Design the shaft of a 750 W servo motor, 4,500 rpm at most. Stations are in mm from the mounting face, positive to the rear.
- Output: 19 h6, tip at −35, with a 6 × 6 × 22 key pressed in and an M4 thread 10 deep in the tip.
- Front bearing, 20 mm bore, 2.5 to 16.5; rear bearing, 15 mm bore, 114 to 123. Each needs a shoulder on the side toward the rotor.
- Rotor core and end rings, 24.5 to 70.5: punched bores of 22 ±0.03, with a tab 3 wide and 0.9 high on each core sheet.
- Brake hub, 18 mm bore, 81.6 to 90.6, with a 4 × 4 × 8 key.
- Encoder hub: 8 mm bore, seated at 133.6 and held by an M3 screw. A tongue at 126.5 to 128.5 lies 4.35 from the axis, in line with the core's tabs.
- Loads: 7.1 N m, 392 N across the shaft at −17.5, 147 N along it.
- 30,000 a year.

Everything on this shaft must run true to both bearings. I turn it from C45 bar with a 60° centre in each end, then grind every seat between those centres.

The thickest part is a 26 mm collar at 16.5 to 24.5. From there the steps only get smaller, so each piece slides on from its own end. To the rear come 22.05 for the core, 19.8, 18.015 for the brake hub, 17, 15.006 for the bearing, 11.8 with the encoder's flat, and 7.98 for its hub. The 22.05 seat is tight even on a 22.03 bore. But on a 21.97 bore, a plain cylinder's 0.08 mm of interference would load the core sheets, 33 mm across, with about 540 MPa, well past their yield of some 300 MPa. So this seat has a straight knurl of 0.8 mm pitch with its crests ground to 22.05. They are only 0.1 mm wide, an eighth of the seat, so that the crests give way and not the sheets. The 17 mm waist is the rear bearing's shoulder, and has only a 0.1 mm edge break, to keep its low face.

The groove for the tabs is 3.1 mm wide. Its floor lies 9.95 mm from the axis, just above the 19.8 mm neck, so it is open to the rear and the core slides straight in. Groove, keyways and encoder flat are all in line.

Strength is no issue: 7.1 N m gives 9.7 MPa in the 15.5 mm under the output keyway, and 392 N bends the 20 mm journal with 13 MPa.

CAD program (build123d, mm):

```python
"""Shaft."""

import math
from build123d import *

SHAFT_D, TIP_Y, STEP_Y = 18.994, -35, -2.5
KEY_W = 6
KEYWAY_W, KEYWAY_L, KEYWAY_DEPTH = KEY_W - 0.03, 25, 3.5  # P9: the key is pressed in
END_THREAD, END_DEPTH = 4, 10  # M4 in the tip
CENTRE_D = 5  # a 60 degree centre outside the thread at each end, on which the shaft is turned and ground
CHAMFER = 0.4
FRONT_BEARING, FRONT_BEARING_Y = (20, 47, 14, 28.6), 2.5
REAR_BEARING, REAR_BEARING_Y = (15, 32, 9, 20.4), 114
JOURNAL_FIT, SHOULDER_BREAK = 0.006, 0.1  # k5; the rear bearing's low shoulder keeps its face
CIRCLIP_Y = FRONT_BEARING_Y + FRONT_BEARING[2]
STACK_L = 42
STACK_Y = 26.5
STACK_END_Y = STACK_Y + STACK_L
CORE_BORE = 22
KNURL_FIT = 0.05
KNURLS, KNURL_CUT = 87, 0.5  # grooves at 0.8 pitch, and the side of the square that cuts each; crests 0.1 wide are left, ground to size
TAB_W, TAB_H, TAB_PLAY = 3, 0.9, 0.1  # each sheet's key, and its play in the shaft's groove
BALANCE_T = 2
COLLAR_D, COLLAR_END_Y = 26, STACK_Y - BALANCE_T
CORE_SEAT_END_Y, NECK_D, WAIST_D = STACK_END_Y + BALANCE_T + 0.5, 19.8, 17
CORE_GROOVE_FLOOR = CORE_BORE / 2 - TAB_H - 0.15
REAR_JOURNAL_END_Y, DOG_D, STUB_Y, STUB_D, STUB_PLAY, SHAFT_END_Y, STUB_THREAD = 123.5, 11.8, 128.1, 8, 0.02, 133.6, 8
DOG_FLAT = 4.3
BRAKE_HUB_Y, BRAKE_HUB_L, BRAKE_HUB_BORE, BRAKE_HUB_FIT = 81.6, 9, 18, 0.015  # the fit puts 95 MPa in the hub's wall; a key backs it
HUB_KEY_W, HUB_KEY_L, HUB_KEY_DEPTHS = 4, 8, (2.5, 1.8)  # DIN 6885 A 4 x 4: depth in the shaft and in the hub
HUB_KEYWAY_W, HUB_KEY_Y = HUB_KEY_W - 0.03, BRAKE_HUB_Y + BRAKE_HUB_L / 2
CODE_HUB_Y = 126.5
DOG_Y = CODE_HUB_Y - 0.6
UP = (Align.CENTER, Align.CENTER, Align.MIN)


def slope(angle):
    return math.tan(math.radians(angle))


def half_section(points):
    """The face that a round piece is revolved from, through (radius, z) points."""
    with BuildSketch(Plane.XZ) as section:
        with BuildLine():
            Polyline(*points, close=True)
        make_face()
    return section.sketch


def drilling(diameter, depth, core=None, thread=0, point=140):
    """A blind hole along +z that ends in the drill's point; a tapped one is at the major diameter over its thread."""
    core = core or diameter
    with BuildPart() as hole:
        Cylinder(core / 2, depth, align=UP)
        with Locations((0, 0, depth)):
            Cone(core / 2, 0, core / 2 / slope(point / 2), align=UP)
        if thread:
            Cylinder(diameter / 2, thread, align=UP)
    return hole.part


def tapped(size, thread):
    pitch = {3: 0.5, 4: 0.7}[size]
    return drilling(size, thread + 3 * pitch, size - pitch, thread)


def facing_forward(x, y, z):
    return Location((x, y, z), (180, 0, 0))


def shaft_steps():
    """Diameter and rear end of each step, from the tip."""
    return [(SHAFT_D, STEP_Y), (FRONT_BEARING[0] + JOURNAL_FIT, CIRCLIP_Y), (COLLAR_D, COLLAR_END_Y), (CORE_BORE + KNURL_FIT, CORE_SEAT_END_Y),
            (NECK_D, BRAKE_HUB_Y), (BRAKE_HUB_BORE + BRAKE_HUB_FIT, BRAKE_HUB_Y + BRAKE_HUB_L + 0.5), (WAIST_D, REAR_BEARING_Y),
            (REAR_BEARING[0] + JOURNAL_FIT, REAR_JOURNAL_END_Y), (DOG_D, STUB_Y), (STUB_D - STUB_PLAY, SHAFT_END_Y)]


def shaft_profile(steps):
    """(radius, z) from the tip to the rear end, with a chamfer on each outer corner; a low step is all chamfer."""
    points, before, start = [], 0, TIP_Y
    for (diameter, end), (after, _) in zip(steps, [*steps[1:], (0, 0)]):
        r = diameter / 2
        rise, fall = [step if step < 2 * CHAMFER else CHAMFER for step in (r - before / 2, r - after / 2)]
        fall = SHOULDER_BREAK if end == REAR_BEARING_Y else fall
        points += [(r - rise, start), (r, start + rise)] if rise > 0 else [(r, start)]
        points += [(r, end - fall), (r - fall, end)] if fall > 0 else [(r, end)]
        before, start = diameter, end
    return [p for p, q in zip(points, [*points[1:], (0, 0)]) if math.dist(p, q) > 1e-6]


with BuildPart() as shaft:
    revolve(half_section([(0, TIP_Y), *shaft_profile(shaft_steps()), (0, SHAFT_END_Y)]), Axis.Z)
    with BuildSketch(Plane.YZ.offset(SHAFT_D / 2 - KEYWAY_DEPTH)):
        with Locations((0, TIP_Y)):
            SlotCenterToCenter(2 * KEYWAY_L, KEYWAY_W, rotation=90)
    extrude(amount=KEY_W, mode=Mode.SUBTRACT)
    with BuildSketch(Plane.YZ.offset(CORE_GROOVE_FLOOR)):  # for the rotor core's tabs, open to the rear
        with Locations((0, (STACK_Y + CORE_SEAT_END_Y) / 2)):
            SlotCenterToCenter(CORE_SEAT_END_Y - STACK_Y, TAB_W + TAB_PLAY, rotation=90)
    extrude(amount=KEY_W, mode=Mode.SUBTRACT)
    with BuildSketch(Plane.XY.offset(COLLAR_END_Y)):  # straight knurl on the core's seat
        with PolarLocations((CORE_BORE + KNURL_FIT) / 2, KNURLS):
            Rectangle(KNURL_CUT, KNURL_CUT, rotation=45)
    extrude(amount=CORE_SEAT_END_Y - COLLAR_END_Y, mode=Mode.SUBTRACT)
    with BuildSketch(Plane.YZ.offset(BRAKE_HUB_BORE / 2 - HUB_KEY_DEPTHS[0])):  # for the brake hub's key
        with Locations((0, HUB_KEY_Y)):
            SlotCenterToCenter(HUB_KEY_L - HUB_KEY_W, HUB_KEYWAY_W, rotation=90)
    extrude(amount=KEY_W, mode=Mode.SUBTRACT)
    with Locations((DOG_FLAT, 0, DOG_Y)):  # for the tongue of the code disc's hub
        Box(DOG_D, DOG_D, SHAFT_END_Y - DOG_Y, align=(Align.MIN, Align.CENTER, Align.MIN), mode=Mode.SUBTRACT)
    for end, size, thread in ((Pos(Z=TIP_Y), END_THREAD, END_DEPTH), (facing_forward(0, 0, SHAFT_END_Y), 3, STUB_THREAD)):
        with Locations(end):
            add(tapped(size, thread), mode=Mode.SUBTRACT)
            Cone(CENTRE_D / 2, 0, CENTRE_D / 2 / slope(30), align=UP, mode=Mode.SUBTRACT)

result = shaft.part
```
